- As a vacuum gripper is lowered into a box or rack, its rim can catch the spring plungers of the small cups. This part fends the rim off along one stretch of the frame's end.
- It fits under an end bar 12 mm thick. Datum: the bar's middle and its outer face.
- The plungers stand 10 mm outside that face. Their cups, 15 across, hang 49 mm below the bar.
- Free stretch: from the sensor's beam at -154 to the next cup at +97.
- It must not reach the level of the cups' lips.
- Load: light sliding knocks. The gripper's mass must stay low.
- 120 a year.

A rim that arrives off line should slide aside rather than stop the gripper. That calls for a sloping skirt, wider than the plungers' line. I laser-cut it from 2 mm 5052-H32, which bends well and is light, and bend it once.

A flat strip lies under the bar and is screwed up from below with two M5, 196 mm apart. From 6 mm outside the bar's face, the skirt slopes up at 45° for 42 mm. It reaches about 37 mm out, well past the cups' outer edge at 17.5, and ends about 30 mm above the bar's underside. It stands in front of two M6 screws that hold the end bar, 3.5 mm clear of their heads, so the guide goes on after they are tight and comes off to reach them.

The slope must run upward. When the gripper comes down, a rim between 17.5 and 37 mm outside the bar's face clears the cups, meets the skirt's underside and is pushed outward. Bent down at 20°, the same 42 mm would reach 45 mm out, but lead any rim between 17.5 and 45 inward to the plungers' line, or hold it there. A straight rim also meets the short and medium end guides beside this one, so I ask their designer to bend those skirts up by the same 45°.

Even so, it can't help a cup that comes down on the rim. The lips hang 47 mm below the guide's lowest face, so a rim less than 17.5 mm outside the bar's face catches the cups first, and no skirt that stays above the lips can prevent it. The gripper's path must also be set so that the rim lies further out than that before the cups reach it. On the way up, the skirt's top edge would hook a rim that has sprung back over it, so there the path must keep the rim more than 37 mm out.

The length is 232 mm, centred at -26. That leaves 12 mm to the sensor's beam and 7 mm to the cup. The outer corners are cut off at 45°, so they cannot hook a rim from the side.

CAD program (build123d, mm):

```python
"""Long end guide. x = 0 is its own middle, which sits at -26 from the bar's; y = 0 is the bar's underside, y up; z = 0 is the bar's outer face, z outward."""

import math
from build123d import *

RIGHT = (1, 0, 0)
FRONT = (0, -1, 0)
UP = (0, 0, 1)
STANDING = (Align.CENTER, Align.CENTER, Align.MIN)
HERE = Location()
CUT = Mode.SUBTRACT


def seat(origin, z=UP, x=RIGHT):
    """A mounting face: its origin, its outward normal and its x direction."""
    return Plane(origin, x_dir=x, z_dir=z).location


def pair(dx, x=0, y=0):
    return [(x - dx / 2, y), (x + dx / 2, y)]


def polar(r, degrees):
    return r * math.cos(math.radians(degrees)), r * math.sin(math.radians(degrees))


def bolt_circle(d, count, start=0):
    return [polar(d / 2, start + 360 * k / count) for k in range(count)]


CLEARANCE = {3: 3.4, 4: 4.5, 5: 5.5, 6: 6.6, 8: 9, 10: 11, 12: 13.5}
BAR_T = 12
BAR_SOLE = seat((0, 0, -BAR_T / 2), FRONT)
GUIDE_T, GUIDE_INSET, GUIDE_KNEE = 2, 18, 6
END_GUIDES, END_FLARE = {"short": (-290, 134), "medium": (222, 196), "long": (-26, 232)}, (42, 45)  # middle, length; the flare's width and upward slope


def span(size):
    return size if isinstance(size, tuple) else (-size / 2, size / 2)


def prism(sketch, z, on=HERE, mode=Mode.ADD):
    extrude(on * Pos(0, 0, z[0]) * sketch, amount=z[1] - z[0], dir=Plane(on).z_dir, mode=mode)


def outline(points, r=0):
    """A sketch through the points; r rounds every corner, or is a radius for each."""
    radii = r if isinstance(r, list) else [r] * len(points)
    stops = [(Vector(p), radius) for p, radius in zip(points, radii)]
    if sum(a[0] * b[1] - a[1] * b[0] for a, b in zip(points, points[1:] + points[:1])) < 0:
        stops.reverse()
    arcs = []
    for (before, _), (p, radius), (after, _) in zip(stops[-1:] + stops, stops, stops[1:] + stops[:1]):
        a, b = (before - p).normalized(), (after - p).normalized()
        half = math.radians(a.get_angle(b)) / 2
        run = radius / math.tan(half)
        arcs.append([p + a * run, p + (a + b).normalized() * (radius / math.sin(half) - radius), p + b * run] if radius else [p])
    with BuildSketch() as sketch:
        with BuildLine():
            for arc, following in zip(arcs, arcs[1:] + arcs[:1]):
                if len(arc) == 3:
                    ThreePointArc(*arc)
                Line(arc[-1], following[0])
        make_face()
    return sketch.sketch


def boss(d, z, points=((0, 0),), on=HERE, mode=Mode.ADD):
    with Locations(*[on * Pos(x, y, z[0]) for x, y in points]):
        Cylinder(d / 2, z[1] - z[0], align=STANDING, mode=mode)


def holes(d, z, points=((0, 0),), on=HERE):
    boss(d, z, points, on, CUT)


def folded(points, t):
    """The section of a bent sheet: one face runs through the points, the metal lies to its left, inside radius t."""
    ways = [(Vector(b) - Vector(a)).normalized() for a, b in zip(points, points[1:])]
    other, near, far = [], [], []
    for point, a, b in zip(points, ways[:1] + ways, ways + ways[-1:]):
        shifted = Vector(point) + Vector(UP).cross(a + b) * (t / (1 + a.dot(b)))
        turn = round(a.cross(b).Z, 6)
        other.append((shifted.X, shifted.Y))
        near.append(turn and (2 * t if turn > 0 else t))
        far.append(turn and (t if turn > 0 else 2 * t))
    return outline(points + other[::-1], near + far[::-1])


ALONG_X = Plane.YZ.location  # sketches in (y, z), extruded along x


def guide_screws(length):
    return pair(length - 2 * GUIDE_INSET)


length = END_GUIDES["long"][1]
flare = END_FLARE

width, slope = flare
out, rise = polar(width, slope)  # bent up, it pushes a rim outward as the gripper comes down
rim = Pos(0, rise, GUIDE_KNEE + out) * Rot(90 - slope, 0, 0)
with BuildPart() as sheet:
    prism(folded([(0, -BAR_T - 2), (0, GUIDE_KNEE), (rise, GUIDE_KNEE + out)], GUIDE_T), span(length), ALONG_X)
    for x, _ in pair(length):
        prism(outline(bolt_circle(0.8 * width, 4)), span(4 * GUIDE_T), rim * Pos(x, 0), CUT)
    holes(CLEARANCE[5], (0, GUIDE_T), guide_screws(length), BAR_SOLE)

result = sheet.part
```
